One half of the cover over an exoskeleton's knee motor; a mating half closes it on the motor's middle plane. Origin: motor axis at the motor's base. X points back to the knee, Y up the axis, Z sideways from the middle plane.

- Inside: motor 55 mm in diameter up to Y = 62, a 56 mm brake up to 76.5, then a circuit board with its wiring up to Y = 111. All of it gives off heat.
- Below Y = 0 the cover must reach down over the joint housing, whose side face is at Z = 26. An M3 thread waits there at X = −15.5, Y = −14. The housing's top is at Y = −0.2, but forward of X = −21 it steps down to Y = −34. Between X = −16 and 16 a cheek that holds the motor carries the side face on up to Y = 13.8. On one leg a side plate covers the face below Y = −47.
- Leads enter at the back on the middle plane, between Y = −5 and 11.
- In a deep hip bend the cover passes the hip housing: forward of X = 18, nothing may lie more than 87 mm from the point X = 18, Y = 33.5.
- No finger may get in. Knocks are usual.
- 200 a year, from a simple tool without slides.

At 200 a year a domed, vented shell repays a small mould, and ABS takes the knocks. Every opening is drawn along Z, the louvres with 1° of draft, so the tool just opens and shuts.

The shell is 2 mm thick and bulges to Z = 31, which clears the brake. Its top is an arc of 85 mm radius about the given point. It stands highest, at Y = 118.5, over X = 18, and falls to the front, where the hip housing passes 2 mm away.

Sixteen sloping louvres let the heat out through the flanks. Each is about 3 mm high, too narrow for a finger.

The foot straddles the housing. It stands 3 mm off the side face in the middle and 0.9 mm at its rear edge, and the cover keeps at least 0.5 mm above the housing's top and step. A boss sits on the housing's face and takes the screw, with its head sunk. A notch at the back makes half of the leads' inlet.

Along the seam runs a tongue 0.9 mm thick and 1.2 high, which lines up the other half while the two are bonded.

The model, in CadQuery:

```python
"""Knee motor cover A."""

import math
import cadquery as cq

CLEAR = {2.5: 2.9, 3: 3.4, 4: 4.5, 5: 5.5, 6: 6.6}
CAP_HEAD = {2.5: 4.5, 3: 5.5, 4: 7, 5: 8.5, 6: 10}
BRAKE_L = 14.5
HALF = 26
COVER_X = (-36, 35)
COVER_Y = 31
COVER_WALL = 2
COVER_FOOT = -46
SHELF = -34
COVER_SCREW = (-15.5, -14)
DOME_R = 17
ARCH_R = 85  # the knee's dome falls away to the front: on the shortest thigh it passes the hip housing's neck, up to the hip's hard stop
DRAFT = 1
SEAM_STEP = 1.2
TONGUE = 1.1
TOP = 104 + BRAKE_L  # of the motor cover
VENT = 15  # height of its first louvre


def outline(plane, *corners):
    """A wire through corners (x, y), or (x, y, radius) where they are rounded. The first is sharp."""
    points = [cq.Vector(c[0], c[1]) for c in corners]
    wire = plane.moveTo(*corners[0])
    for k in range(1, len(corners)):
        p = points[k]
        if len(corners[k]) < 3:
            wire = wire.lineTo(p.x, p.y)
            continue
        r = corners[k][2]
        back, on = (points[k - 1] - p).normalized(), (points[(k + 1) % len(points)] - p).normalized()
        half = back.getAngle(on) / 2
        reach = r / math.tan(half)
        start, end = p + back * reach, p + on * reach
        middle = p + (back + on).normalized() * (r / math.sin(half) - r)
        wire = wire.lineTo(start.x, start.y).threePointArc((middle.x, middle.y), (end.x, end.y))
    return wire.close()


def flared(wire, height):
    """A cutter that widens upward by the draft."""
    top = wire.offset2D(height * math.tan(math.radians(DRAFT)), "intersection")[0]
    return cq.Workplane(obj=cq.Solid.makeLoft([wire, top.translate(cq.Vector(0, 0, height))], True))


def knee_arch(inset):
    """All that lies under the knee's dome. Its crown is where the rounding of the rear edge begins."""
    r, x, y = ARCH_R - inset, COVER_X[1] - DOME_R, TOP - ARCH_R
    return (
        cq.Workplane()
        .moveTo(x + r, y)
        .threePointArc((x, y + r), (x - r, y))
        .lineTo(x - r, COVER_FOOT - 5)
        .lineTo(x + r, COVER_FOOT - 5)
        .close()
    )


def cover_skin(inset):
    """Half of the motor cover's domed oval, or of its room. Y runs up the motor's axis."""
    left, right, high = COVER_X[0] + inset, COVER_X[1] - inset, COVER_Y - inset
    section = outline(
        cq.Workplane("XZ", origin=(0, TOP + 0.1 - inset, 0)),
        (right, 0),
        (right - 1.2, high - 1.6, 21 - inset),
        ((left + right) / 2, high + 0.1, 90),
        (left + 1.2, high - 1.6, 21 - inset),
        (left, 0),
    )
    skin = section.extrude(TOP + 0.1 - COVER_FOOT).intersect(knee_arch(inset).extrude(COVER_Y + 1, taper=DRAFT))
    rim = skin.faces(">Y").edges().vals()
    return skin.newObject(sorted(rim, key=lambda e: e.Center().z)[1:]).fillet(DOME_R - inset)


def cover_room():
    straddle = (  # it straddles the housing
        cq.Workplane()
        .polyline([(-42, -52), (42, -52), (42, 0.8), (10, 0.8), (10, SHELF + 1), (-42, SHELF + 1)])
        .close()
        .extrude(HALF + 0.3, taper=DRAFT)
    )
    inlet = cq.Workplane().center(34, 3).rect(12, 16).extrude(4, taper=DRAFT)  # of the supply lead
    boss = cq.Workplane(origin=(*COVER_SCREW, HALF)).circle(4.6).extrude(COVER_Y - HALF)  # the screw's boss
    return cover_skin(COVER_WALL).union(straddle).union(inlet).cut(boss)


def louvre(y, z=15):
    corners = (40, y + 8), (40, y + 10.8), (9, y + 2.8, 1.2), (9, y, 1.2)
    return flared(outline(cq.Workplane(origin=(0, 0, z)), *corners).val(), COVER_Y + 1 - z)


def ear(y, z=20):
    corners = (50, -60), (50, y), (21, y), (20, COVER_FOOT + 8), (12, COVER_FOOT - 1)
    return flared(outline(cq.Workplane(origin=(0, 0, z)), *corners).val(), COVER_Y + 1 - z)


def cover_half():
    half = cover_skin(0).cut(cover_room())
    for y in range(VENT, VENT + 72, 9):
        tool = louvre(y)
        half = half.cut(tool).cut(tool.mirror("YZ"))
    half = half.cut(ear(0)).cut(ear(SHELF).mirror("YZ"))
    return (
        half.copyWorkplane(cq.Workplane(origin=(0, 0, HALF + 6)))
        .pushPoints([COVER_SCREW])
        .cboreHole(CLEAR[3], CAP_HEAD[3] + 0.7, 6 - COVER_WALL, depth=7)
    )


half = cover_half()

left, right = COVER_X[0] + TONGUE, COVER_X[1] - TONGUE
within = (
    cq.Workplane()
    .box(right - left, TOP - COVER_FOOT, SEAM_STEP, centered=False)
    .translate((left, COVER_FOOT, -SEAM_STEP))
    .intersect(knee_arch(TONGUE).extrude(-SEAM_STEP))
    .edges("|Z").filter(lambda e: e.Center().y > 0)
    .fillet(DOME_R - TONGUE)
)

shell = half
for seam in half.faces("<Z").vals():
    tongue = cq.Workplane(obj=cq.Solid.extrudeLinear(seam, cq.Vector(0, 0, -SEAM_STEP)))
    shell = shell.union(tongue.intersect(within))

result = shell
```
